The turret turns on a robot's vertical axis and holds its shoulder. Take z from the floor, x forward and y toward the drive side. Below, the first reducer's output faces up at z 239 with a 110 mm pilot and sixteen M5 on 100 mm, inside a 150 × 170 × 8 seal; the column ends at z 227. The shoulder axis is at x 20, z 410. Its reducer's output faces outward at y 103, with the same pilot and screws and a 120 × 140 × 7 seal. The arm's drum, 139 mm wide and 176 across, turns between. A separate bearing cheek joins at y −71 above z 265, on M8 at x ±55, z 279, and 6 mm dowels at x ±42, z 272; a cover closes the drive side at y 114. A 12.5 mm cable bundle rises on the axis, through a tube whose 76 mm flange is screwed to the first output, and leaves into that cheek. A capped 18 mm pin straight behind the axis, at 122 mm radius, up to z 248, must stop it just past ±170°. Peaks are 333 and 430 N m; 300 yearly.

The drum has to enter from the side, so only the drive cheek is cast on. The hollow shape is sand-cast A356 with 5.5 mm walls, milled from four sides and painted.

The drive cheek's inner face is machined at y 71, in the same set-up as the reducer's seat, and leaves the drum 1.5 mm. Behind the output the wall is 11 mm thick. Sixteen M5 at an assumed 6 kN hold 16 × 6,000 × 0.15 × 0.05 = 720 N m by friction, against 430.

The floor over the first reducer is 10 mm thick. Above it a 111 mm opening lets a driver reach all sixteen screws, and a thin lid closes it. A cored window, which its draft narrows to 34.6 × 14.1 mm at the joint, leads the cables into the bearing cheek.

A 15 mm wide lug at the front meets the capped pin at 180° − asin(16.5 / 122) = 172°. The M8 threads engage 16 mm, two diameters, as cast aluminium needs.

The part in CadQuery (millimetres):

```python
"""Turret."""

import math
import cadquery as cq

SHOULDER_X, SHOULDER_Z = 20, 410
CENTRE = (0, 0)
SHOULDER = (SHOULDER_X, SHOULDER_Z)
DRAFT = 1.3  # degrees, from the parting plane y = 0
STOCK = 2
LEAD_IN = 0.5
FOAM_GAP = 1
DOWEL_PRESS = 0.02  # the hole that keeps an m6 dowel is reamed so much under size
PITCH = {3: 0.5, 4: 0.7, 8: 1.25}
TAP_DRILL = {3: 2.5, 4: 3.3, 8: 6.8}
CLEAR = {5: 5.5}
ZERO_W, ZERO_L = 6, 4
ZERO_FLOOR = {"J1": 104, "J2": 82.5}  # from the axis
TURRET_ROWS = [(222, -107.5, 107.5, 107.5, 2, 2, 0), (255, -106, 106, 106, 2, 2, 0),
               (280, -103, 101, 108, 2.1, 2, 0), (305, -98, 90, 122, 2.6, 2.2, 0),
               (335, -87, 88, 134, 3.9, 3, 4), (370, -73, 100, 140, 5.4, 4.8, 15),
               (SHOULDER_Z, -69, 109, 141, 5.9, 5.9, SHOULDER_X)]
BASE_H = 227
CLIP_ARM = 13
TURRET_Z, TURRET_WALL = BASE_H + 1, 5.5
SHOULDER_GAP, SHOULDER_SEAM, CHEEK_Z = 71, 114, 265  # inner faces, cover seams, foot of the loose cheek
SADDLE_Z, SADDLE_EDGE_Z, SADDLE_R = 286, 276, 28
DRUM_LAND_Z = 306  # above it the fixed cheek is faced, since the upper arm's drum runs close beside it
LID = (126, 118)
LID_R = 16
LID_FIXING = (104, 86)
LID_OPENING = 111
LID_SEAL = (111, 117)
LUG = [(98, 229), (128, 229), (128, 236), (98, 270)]
LUG_W, LUG_BLEND = 15, 4
TURRET_CHEEK_SCREWS, TURRET_CHEEK_DOWELS = [(-55, 279), (55, 279)], [(-42, 272), (42, 272)]
TURRET_WINDOW = (0, 276, 36, 15.5)
CLIP_Y = -40
CLIP_THREAD = 4
SHOULDER_SCREWS = [(-9, 475), (64, 467), (87, 393), (36, 323), (-50, 335), (-52, 405)]
SHOULDER_FIELD = [(-110, 275), (120, 510)]

# the reducers of J1 and J2
GEAR_OD = 142
GEAR_HEIGHT = 26  # of the output face
OUT_D, OUT_PCD, OUT_COUNT = 110, 100, 16
OUTPUT_PILOT = 2.5  # depth of the recess that centres a link on an output
SEAL_TURRET = (150, 170, 8)
SEAL_32 = (120, 140, 7)
J1_SEAT = 213
J2_SEAT = 77
J1_OUT = J1_SEAT + GEAR_HEIGHT
J2_OUT = J2_SEAT + GEAR_HEIGHT
J1_HUB = 10
J1_TUBE = 76
SLOPE = math.tan(math.radians(DRAFT))
FAR = 700


def quarter(at, mid, edge, half, n, side):
    """A quarter of a section, from the parting line to the widest line. n = 2 is an ellipse, 6 nearly square."""
    reach, way, lean = abs(edge - mid), math.copysign(1, edge - mid), SLOPE * min(n - 2, 1)
    points, step = [], math.pi / 16
    for k in range(9):
        c, s = abs(math.cos(k * step)), math.sin(k * step)
        size = (c ** n + s ** n) ** (-1 / n)
        y = half * s * size
        points.append(cq.Vector(mid + way * (reach - lean * y) * c * size, side * y, at))
    ways = [cq.Vector(-way * lean, side, 0) * (half * step),
            cq.Vector(-way, 0, 0) * ((reach - lean * half) * step)]
    return cq.Edge.makeSpline(points, tangents=ways, parameters=[float(k) for k in range(9)], scale=False)


def outline(at, low, high, half, n_low, n_high, mid):
    return [quarter(at, mid, edge, half, n, side)
            for edge, n, side in ((high, n_high, 1), (low, n_low, 1), (low, n_low, -1), (high, n_high, -1))]


def row_at(rows, at):
    """The section at any place, on curves through the rows that never overshoot and run level into the round end."""
    rates = [[(v - u) / (b[0] - a[0]) for u, v in zip(a, b)] for a, b in zip(rows, rows[1:])]
    level = [1, 0, 0, 0, 0, 0, 0]
    inner = [[2 * p * q / (p + q) if p * q > 0 else 0 for p, q in zip(a, b)] for a, b in zip(rates, rates[1:])]
    slopes = [rates[0], *inner, level]
    k = sum(row[0] < at for row in rows[1:-1])
    h = rows[k + 1][0] - rows[k][0]
    t = (at - rows[k][0]) / h
    return [(1 + 2 * t) * (1 - t) ** 2 * a + t * (1 - t) ** 2 * h * p + t * t * (3 - 2 * t) * b + t * t * (t - 1) * h * q
            for a, b, p, q in zip(rows[k], rows[k + 1], slopes[k], slopes[k + 1])]


def sculpt(rows, wall=0):
    """A smooth solid along z; the top is closed by half a turn about y. With a wall: the room inside."""
    length = rows[-1][0] - rows[0][0]
    count = max(round(length / 26), 8)
    places = sorted([*range(count + 1), count - 0.45, count - 0.12])
    laid = [row_at(rows, rows[0][0] + length * k / count) for k in places]
    for row in laid:
        ahead = row_at(rows, row[0] + 0.001)
        for i, way in ((1, 1), (2, -1), (3, -1)):
            row[i] += way * wall * math.hypot(1, round((ahead[i] - row[i]) / 0.001, 2))
    body = cq.Solid.makeLoft([cq.Wire.assembleEdges(outline(*row)) for row in laid])
    top = laid[-1]
    z, half, mid = top[0], top[3], top[6]
    faces = [f for f in body.Faces() if f.geomType() != "PLANE" or abs(f.Center().z - z) > 1]
    axis = cq.Edge.makeLine(cq.Vector(mid, half, z), cq.Vector(mid, -half, z))
    section = cq.Face.makeFromWires(cq.Wire.assembleEdges([*outline(*top)[::3], axis]))
    dome = cq.Solid.revolve(section, 180, cq.Vector(mid, 0, z), cq.Vector(mid, -1, z))
    faces += [f for f in dome.Faces() if f.geomType() != "PLANE"]
    return cq.Workplane(obj=cq.Solid.makeSolid(cq.Shell.makeShell(faces)))


def group(*tools):
    """Several tools on one stack, for a single cut."""
    stack = cq.Workplane()
    for tool in tools:
        stack.add(tool)
    return stack


def block(x=(-FAR, FAR), y=(-FAR, FAR), z=(-FAR, FAR)):
    return (cq.Workplane().box(x[1] - x[0], y[1] - y[0], z[1] - z[0], centered=False)
            .translate((x[0], y[0], z[0])))


def seat(way, at, spot=CENTRE):
    """A place on the face that looks along way ("+Y") at that coordinate; spot gives the other two, in their order."""
    out = 1 if way[0] == "+" else -1
    if way[1] == "Y":
        return cq.Plane((spot[0], at, spot[1]), (1, 0, 0), (0, out, 0))
    return cq.Plane((spot[0], spot[1], at), (1, 0, 0), (0, 0, out))


def polar(radius, angle, centre=CENTRE):
    return centre[0] + radius * math.cos(math.radians(angle)), centre[1] + radius * math.sin(math.radians(angle))


def ring(pcd, count, centre=CENTRE, start=0.5):
    """A circle of holes, the first a share of a pitch from the first axis."""
    return [polar(pcd / 2, 360 * (k + start) / count, centre) for k in range(count)]


def corners(size, centre=CENTRE):
    return [(centre[0] + a * size[0] / 2, centre[1] + b * size[1] / 2) for a in (-1, 1) for b in (-1, 1)]


def boss(way, start, end, d, spot=CENTRE, draft=2):
    """A cast stub, d across at start, that narrows toward end."""
    length = abs(end - start)
    cone = cq.Solid.makeCone(d / 2, d / 2 - length * math.tan(math.radians(draft)), length)
    return cone.moved(cq.Location(seat(("+" if end > start else "-") + way, start, spot)))


def along_x(points):
    """A long prism from (y, z) corners."""
    return cq.Workplane("YZ", origin=(-FAR, 0, 0)).polyline(points).close().extrude(2 * FAR)


def roof(at, half):
    """All that lies below the underside's stock, which has draft toward both sides."""
    ridge = at - STOCK - half * SLOPE
    return along_x([(-200, ridge + 200 * SLOPE), (0, ridge), (200, ridge + 200 * SLOPE), (200, at - 90), (-200, at - 90)])


def shelf(y, z, width):
    """All that lies on the -y side of y and above a ledge which falls, with draft, to z at that width."""
    return along_x([(y, z + width * SLOPE), (y - 200, z + (width - 200) * SLOPE), (y - 200, FAR), (y, FAR)])


def spun(profile):
    """A solid of revolution about z from (radius, height) corners."""
    return cq.Workplane("XZ").polyline(profile).close().revolve(360, (0, 0), (0, 1))


def rounded(width, height, r):
    return cq.Sketch().rect(width, height).vertices().fillet(r)


def face(way, top, floor, d, spots):
    """A milled face between two opposite corners; d is twice its corner radius."""
    (a, b), (c, e) = spots
    return (cq.Workplane(seat(way, floor, ((a + c) / 2, (b + e) / 2)))
            .placeSketch(rounded(abs(c - a), abs(e - b), d / 2))
            .extrude(abs(top - floor)))


def holes(way, top, floor, d, spots, lead=0, core=0, run=0):
    """Round cuts from top to floor, by a tool that comes from way. In a blind hole the core drill runs on to a point."""
    r, h = d / 2, abs(top - floor)
    mouth = [(r + lead, 0), (r, -lead)] if lead else [(r, 0)]
    point = [(core / 2, -h), (core / 2, -h - run), (0, -h - run - 0.3 * core)] if core else [(0, -h)]
    tool = spun([(0, 0), *mouth, (r, -h), *point]).val()
    turn = cq.Location((0, 0, 0), (0, 0, 1), 37)
    return [tool.moved(cq.Location(seat(way, top, spot)) * turn) for spot in spots]


def bore(way, top, floor, d, centre=CENTRE):
    """A bore with a lead-in."""
    return holes(way, top, floor, d, [centre], lead=LEAD_IN)


def threads(way, top, floor, d, spots):
    """Blind tapped holes."""
    return holes(way, top, floor, d, spots, core=TAP_DRILL[d], run=2 * PITCH[d])


def zero_notch(axis, way, at, centre, angle):
    """One half of a joint's zero mark, in the rim of the face that looks along way."""
    out, length = 1 if way[0] == "+" else -1, 10
    size = (ZERO_W, length) if angle % 180 else (length, ZERO_W)
    middle = polar(ZERO_FLOOR[axis] + length / 2, angle, centre)
    return face(way, at + out, at - out * ZERO_L, 3.2, corners(size, middle)[::3])


def window(size, start, end):
    """A cored cable way along y."""
    return (cq.Workplane(seat("+Y" if end > start else "-Y", start, size[:2]))
            .placeSketch(rounded(size[2], size[3], 7))
            .extrude(abs(end - start), taper=1.5))


def turret_skin(wall=0):
    return sculpt(TURRET_ROWS, wall)


def saddle(grow=0):
    """The gap between the turret's cheeks: a round-cornered trough whose floor falls away in front and behind."""
    flat, top = LID[0] / 2 + 2, SADDLE_Z + 1.6 - grow
    floor = (cq.Workplane("XZ", origin=(0, 100, 0))
             .polyline([(-flat - 60, top - 20), (flat + 60, top - 20), (flat, top), (-flat, top)]).close()
             .extrude(200))
    return (cq.Workplane().box(400, 2 * (SHOULDER_GAP + grow), 400)
            .edges("|X").fillet(SADDLE_R + grow)
            .translate((0, 0, SADDLE_EDGE_Z - grow + 200))
            .cut(floor))


def saddle_core():
    """That gap as cast, with stock on the fixed cheek."""
    return saddle().cut(block(y=(SHOULDER_GAP - STOCK, FAR), z=(DRUM_LAND_Z + STOCK, FAR)))


def turret_blank():
    """The turret before the core takes the gap between its cheeks."""
    lug = (cq.Workplane("XZ", origin=(0, LUG_W / 2, 0)).polyline(LUG).close().extrude(LUG_W)
           .edges().filter(lambda e: e.Center().x > LUG[0][0] + 1 and e.Center().z > LUG[0][1] + 1)
           .fillet(2.5))
    # the blend runs where the lug's sides and top meet the skin
    return (turret_skin()
            .cut(group(block(y=(SHOULDER_SEAM + STOCK, FAR)), roof(TURRET_Z, 108),
                       shelf(-SHOULDER_GAP - STOCK, CHEEK_Z + STOCK, 35),
                       shelf(-40, SADDLE_EDGE_Z + SADDLE_R - 9, 35)))
            .union(lug)
            .edges().filter(lambda e: LUG[0][0] + 1 < e.Center().x < 110 and abs(e.Center().y) < LUG_W / 2 + 1
                            and LUG[0][1] + 1 < e.Center().z < LUG[3][1] + 5)
            .fillet(LUG_BLEND))


def turret_room():
    hub = J1_OUT + J1_HUB + STOCK
    seal, lip, tube = SEAL_TURRET[1] / 2 - STOCK, J1_OUT - OUTPUT_PILOT - STOCK, J1_TUBE / 2 - STOCK
    return (turret_skin(TURRET_WALL)
            .cut(group(
                saddle(7), shelf(10 - SHOULDER_GAP, CHEEK_Z - TURRET_WALL, 35), boss("Y", 160, 60, 182, SHOULDER, 1),
                [boss("Y", -SHOULDER_GAP, 27 - SHOULDER_GAP, 32, (x * 0.9, z - 3)) for x, z in TURRET_CHEEK_SCREWS],
                spun([(0, 200), (150, 200), (150, TURRET_Z + 15), (75, TURRET_Z + 15), (66, hub), (0, hub)]),
                [boss("Z", SADDLE_Z, SADDLE_Z - 9, 13, spot, 10) for spot in corners(LID_FIXING)],
                [boss("Y", 160, 75, 22, spot, 3) for spot in SHOULDER_SCREWS[3:5]]))
            .union(spun([(0, TURRET_Z - 30), (seal, TURRET_Z - 30), (seal, lip), (tube, lip), (tube, hub + 5),
                         (LID_OPENING / 2 - STOCK, hub + 5), (LID_OPENING / 2 - STOCK, SADDLE_Z + 10),
                         (0, SADDLE_Z + 10)]))
            .union(window(TURRET_WINDOW, -45, -SHOULDER_GAP - 12))
            .union(boss("Y", 60, J2_OUT - OUTPUT_PILOT - STOCK, SEAL_32[1] - STOCK, SHOULDER))
            .union(boss("Y", 60, SHOULDER_SEAM + 22, 82, SHOULDER)))


J2_PILOT = J2_OUT - OUTPUT_PILOT
J2_LIP = J2_PILOT - SEAL_32[2]

cuts = group(
    # underside
    face("-Z", TURRET_Z - 6, TURRET_Z, 50, [(-118, -118), (118, 118)]),
    # J1 seal seat H8
    bore("-Z", TURRET_Z, J1_OUT - OUTPUT_PILOT, SEAL_TURRET[1]),
    # J1 output pilot H7
    bore("-Z", J1_OUT - OUTPUT_PILOT, J1_OUT, OUT_D),
    zero_notch("J1", "-Z", TURRET_Z, CENTRE, 90),
    # cable tube seat
    bore("-Z", J1_OUT, J1_OUT + J1_HUB + 3, J1_TUBE),
    # J1 output holes
    holes("-Z", J1_OUT, J1_OUT + J1_HUB, CLEAR[5], ring(OUT_PCD, OUT_COUNT)),
    # lid seat
    face("+Z", SADDLE_Z + 6, SADDLE_Z, 2 * LID_R, corners((LID[0] + 1, LID[1] + 1))[::3]),
    # J1 screw face
    holes("+Z", SADDLE_Z, J1_OUT + J1_HUB, LID_OPENING, [CENTRE]),
    # lid seal step
    holes("+Z", SADDLE_Z, SADDLE_Z - FOAM_GAP, LID_SEAL[1], [CENTRE]),
    # lid threads
    threads("+Z", SADDLE_Z, SADDLE_Z - 4.8, 3, corners(LID_FIXING)),
    # cable clip thread
    holes("+Z", J1_OUT + J1_HUB, J1_OUT, CLIP_THREAD, [(CLIP_ARM, CLIP_Y)]),
    # cheek face
    face("-Y", -112, -SHOULDER_GAP, 20, [(-110, CHEEK_Z), (110, CHEEK_Z + 45)]),
    # cheek threads, which engage two diameters
    threads("-Y", -SHOULDER_GAP, -SHOULDER_GAP + 16 + 1.5 * PITCH[8], 8, TURRET_CHEEK_SCREWS),
    # cheek dowel holes
    holes("-Y", -SHOULDER_GAP, 8 - SHOULDER_GAP, 6 - DOWEL_PRESS, TURRET_CHEEK_DOWELS, core=5.8, run=1),
    # drum land
    face("-Y", SHOULDER_GAP - STOCK - 1, SHOULDER_GAP, 50, [(-115, DRUM_LAND_Z), (125, 515)]),
    # J2 flange room
    bore("-Y", SHOULDER_GAP, J2_LIP, GEAR_OD + 3, SHOULDER),
    # J2 seal seat H8
    bore("-Y", J2_LIP, J2_PILOT, SEAL_32[1], SHOULDER),
    # J2 output pilot H7
    bore("-Y", J2_PILOT, J2_OUT, OUT_D, SHOULDER),
    zero_notch("J2", "-Y", SHOULDER_GAP, SHOULDER, 180),
    # cover face
    face("+Y", SHOULDER_SEAM + STOCK + 1, SHOULDER_SEAM, 50, SHOULDER_FIELD),
    # cover threads
    threads("+Y", SHOULDER_SEAM, SHOULDER_SEAM - 8, 4, SHOULDER_SCREWS),
    # J2 output holes
    holes("+Y", SHOULDER_SEAM, J2_OUT, CLEAR[5], ring(OUT_PCD, OUT_COUNT, SHOULDER)),
)

result = turret_blank().cut(group(saddle_core(), turret_room())).cut(cuts)
```
